We need a cover for the underside of a solid-state drive, 200,000 a year. It is the face people see and handle.

Take z from the outer face, y from the plug end and x from the centre, in mm. The housing is 69.85 x 100 and its rim sits at z 1.5. Its four mounting bosses, 5.4 wide, come down to z 0 at the sides, at y 14 and 90.6; their round inner ends reach in to x ±28.16. The board's underside is at z 3.6. Four chips hang from it to z 2.3, centred on y 61 over 62.5 x 18, with 0.95 of squeezed pad below them that pushes outward with 160 N. A controller above the board at (-4.8, 24) is pressed down with 80 N.

M2 screws come from the housing. Four at (-29.3, 2.8), (30.7, 2.8) and (±26.6, 95) end at z 0.4. Two at (±16, 61) pass 5.2 holes in the board and end at z 4.2; the housing's face there is at z 7.45. Leave openings for the plug and for a service socket, 8 x 3.2, at (17.2, 98.3). The plug comes down to z 0.3 and fills x -26.05 to 27.4 back to y 6.1; its two feet, at x -26.05 to -21.5 and 11.9 to 16.45, run on to y 7.3, with their outer corners chamfered by 0.8.

The pad's 160 N acts in the middle, far from the corners, so the cover needs to be held there too. Two posts, 4.6 mm thick at the root, pass through the board and meet the housing at z 7.45. Their threads are blind, which keeps the visible face whole there.

Die-cast aluminium A380 forms posts, seats and the 1.5 mm plate in one shot. The cover is then drilled, tapped and painted, with threads and seats masked. At 69.2 mm wide it stays 0.3 mm inside the housing on each side, which leaves room for paint.

Seats at the four corners rise to z 3.6 and clamp the board. Their M2 threads engage over about 3 mm. Two ribs, 1.6 x 10 mm, bear the board under the controller. A shallow recess puts the pad's seat at z 1.35. Notches clear the bosses and plug, and a slot opens to the service socket.

The model, in FreeCAD:

```python
"""Cover."""

import math

import FreeCAD as App
import Part
from FreeCAD import Vector

SIDES = (-1, 1)
DRIVE_L = 100
MOUNT_X = 61.72 / 2
MOUNT_Y = (14, 90.6)
MOUNT_W = 5.4
COVER_W, COVER_T, SCREW_MOUTH = 69.2, 1.5, 2.6
CASE_SCREWS = [(-29.3, 2.8), (30.7, 2.8), (-26.6, 95), (26.6, 95)]
RECESS_X, RECESS_Y = (-26.8, 28.2), 6.4
SERVICE_SLOT = [(9.3, 93.2), (12.6, 93.2), (14.4, 95.3), (21.7, 95.3), (21.7, 99.2), (23.5, 101), (12.8, 101), (12.8, 97.5), (9.3, 97.5)]
DRAFT_IN = 3
FIN_PITCH = 4
SEAT_L = 9
BOARD_W = 65.6
BOARD_Z = 3.6
BOARD_T = 1.6
BOARD_TOP = BOARD_Z + BOARD_T
CONTROLLER_AT = (-4.8, 24)
PROP_X, PROP = 8.5, (1.6, 10)  # two ribs of the cover bear the board under the controller
FLASH_Y = 61
FLASH = (12, 18, 1.3)
TIES = [(s * 4 * FIN_PITCH, FLASH_Y) for s in SIDES]  # a screw between each pair of flash chips takes the pads' push
TIE_D = 4.6
TIE_THREAD = 4.2
TIE_DRILL = 5.2
PAD_GAP = 0.95
PAD_SEAT_Z, TIE_TOP = BOARD_Z - FLASH[2] - PAD_GAP, BOARD_TOP + FLASH[2] + PAD_GAP
FLASH_PAD = (61, 17)
PLUG_X = -4.8
TONGUE_W = 33.4
FOOT_Y = 7.3

Z = Vector(0, 0, 1)


def outline(*points):
    """A polygon as thick as the cover; a third number rounds that corner."""
    corners = [Vector(p[0], p[1], 0) for p in points]
    body = Part.Face(Part.makePolygon(corners + corners[:1])).extrude(Z * COVER_T)
    for x, y, radius in (p for p in points if len(p) == 3):
        middle = Vector(x, y, COVER_T / 2)
        corner = min(body.Edges, key=lambda e: e.CenterOfMass.distanceToPoint(middle))
        body = body.makeFillet(radius, [corner])
    return body


def drafted_box(at, length, width, height, draft_x, draft_y):
    """A box centred on its base; each pair of sides leans in by its own angle."""
    x, y = length / 2, width / 2
    top_x = x - height * math.tan(math.radians(draft_x))
    top_y = y - height * math.tan(math.radians(draft_y))
    wedge = Part.makeWedge(-x, 0, -y, -top_y, -top_x, x, height, y, top_y, top_x)
    return wedge.rotated(Vector(0, 0, 0), Vector(1, 0, 0), 90).translated(at)


def drafted_pin(at, radius, height, draft, start=0, sweep=360):
    """A round pin, or a sector of one from the start angle on."""
    top = radius - height * math.tan(math.radians(draft))
    return Part.makeCone(radius, top, height, at, Z, sweep).rotated(at, Z, start)


def drive_plan(width):
    return outline((-width / 2, 0, 0.6), (width / 2, 0, 0.6), (width / 2, DRIVE_L, 2.5), (-width / 2, DRIVE_L, 2.5))


def mount_plan(width):
    """The four mounting bosses, running out through the sides."""
    bosses = []
    r = width / 2
    for s in SIDES:
        for y in MOUNT_Y:
            x, out = s * MOUNT_X, s * (MOUNT_X + 10)
            start, end = Vector(x, y - r, 0), Vector(x, y + r, 0)
            arc = Part.Arc(start, Vector(x - s * r, y, 0), end).toShape()
            sides = Part.makePolygon([end, Vector(out, y + r, 0), Vector(out, y - r, 0), start])
            bosses.append(Part.Face(Part.Wire([arc] + sides.Edges)).extrude(Z * COVER_T))
    return bosses


def cover_casting():
    left, right = RECESS_X[0], 2 * PLUG_X - RECESS_X[0]
    foot_in, foot_y = TONGUE_W / 2 - 0.3, FOOT_Y + 0.4
    recess = outline(
        (left, -1), (left, RECESS_Y + 0.2), (left + 1.1, foot_y), (PLUG_X - foot_in, foot_y, 0.3), (PLUG_X - foot_in, RECESS_Y, 0.3),
        (PLUG_X + foot_in, RECESS_Y, 0.3), (PLUG_X + foot_in, foot_y, 0.3), (right - 1.3, foot_y), (right, RECESS_Y),
        (RECESS_X[1], RECESS_Y, 0.3), (RECESS_X[1], -1),
    )
    service_slot = outline(*[(x, y, 1.2 if i < 2 else 0.5) for i, (x, y) in enumerate(SERVICE_SLOT)])

    # seat of the thermal pad
    pad_l, pad_w, pad_r = FLASH_PAD[0] + 2, FLASH_PAD[1] + 2, 2
    pad_at = Vector(0, FLASH_Y, PAD_SEAT_Z)
    pad_x, pad_y = pad_l / 2 - pad_r, pad_w / 2 - pad_r
    pad_corners = [
        drafted_pin(pad_at + Vector(sx * pad_x, sy * pad_y, 0), pad_r, COVER_T, -30, start, 90)
        for sx, sy, start in ((1, 1, 0), (-1, 1, 90), (-1, -1, 180), (1, -1, 270))
    ]
    pad_seat = (
        drafted_box(pad_at, 2 * pad_x, pad_w, COVER_T, 0, -30)
        .multiFuse([drafted_box(pad_at, pad_l, 2 * pad_y, COVER_T, -30, 0)] + pad_corners)
        .removeSplitter()
    )

    # board seats, and the posts that reach through the board to the case
    seat_x = BOARD_W / 2 + 0.2
    seat_h = BOARD_Z - COVER_T
    seats = []
    for x1, x2 in ((-seat_x, RECESS_X[0]), (RECESS_X[1], seat_x)):
        at = Vector((x1 + x2) / 2, SEAT_L / 2, COVER_T)
        seats.append(drafted_box(at, x2 - x1, SEAT_L, seat_h, DRAFT_IN, DRAFT_IN))
    for x, y in CASE_SCREWS[2:]:
        seats.append(drafted_pin(Vector(x, y, COVER_T), 2.7, seat_h, DRAFT_IN))
    for s in SIDES:
        at = Vector(CONTROLLER_AT[0] + s * PROP_X, CONTROLLER_AT[1], COVER_T)
        straight = PROP[1] - PROP[0]
        end = Vector(0, straight / 2, 0)
        rib = drafted_box(at, PROP[0], straight, seat_h, DRAFT_IN, 0).multiFuse([
            drafted_pin(at + end, PROP[0] / 2, seat_h, DRAFT_IN, 0, 180),
            drafted_pin(at - end, PROP[0] / 2, seat_h, DRAFT_IN, 180, 180),
        ])
        seats.append(rib.removeSplitter())
    ties = [drafted_pin(Vector(x, y, PAD_SEAT_Z), TIE_D / 2, TIE_TOP - PAD_SEAT_Z, DRAFT_IN) for x, y in TIES]

    return (
        drive_plan(COVER_W)
        .cut(mount_plan(MOUNT_W + 0.4))
        .cut(recess)
        .cut(service_slot)
        .cut(pad_seat)
        .multiFuse(seats + ties)
        .removeSplitter()
    )


cover = cover_casting()
for x, y in CASE_SCREWS:
    cover = cover.cut(Part.makeCylinder(2 / 2, TIE_TOP, Vector(x, y, 0)))
    cover = cover.cut(Part.makeCone(SCREW_MOUTH / 2, 0, SCREW_MOUTH / 2, Vector(x, y, 0)))
for x, y in TIES:  # blind
    cover = cover.cut(Part.makeCylinder(2 / 2, TIE_THREAD, Vector(x, y, TIE_TOP - TIE_THREAD)))
    cover = cover.cut(Part.makeCylinder(1.6 / 2, TIE_DRILL, Vector(x, y, TIE_TOP - TIE_DRILL)))

result = cover
Part.show(result)
```
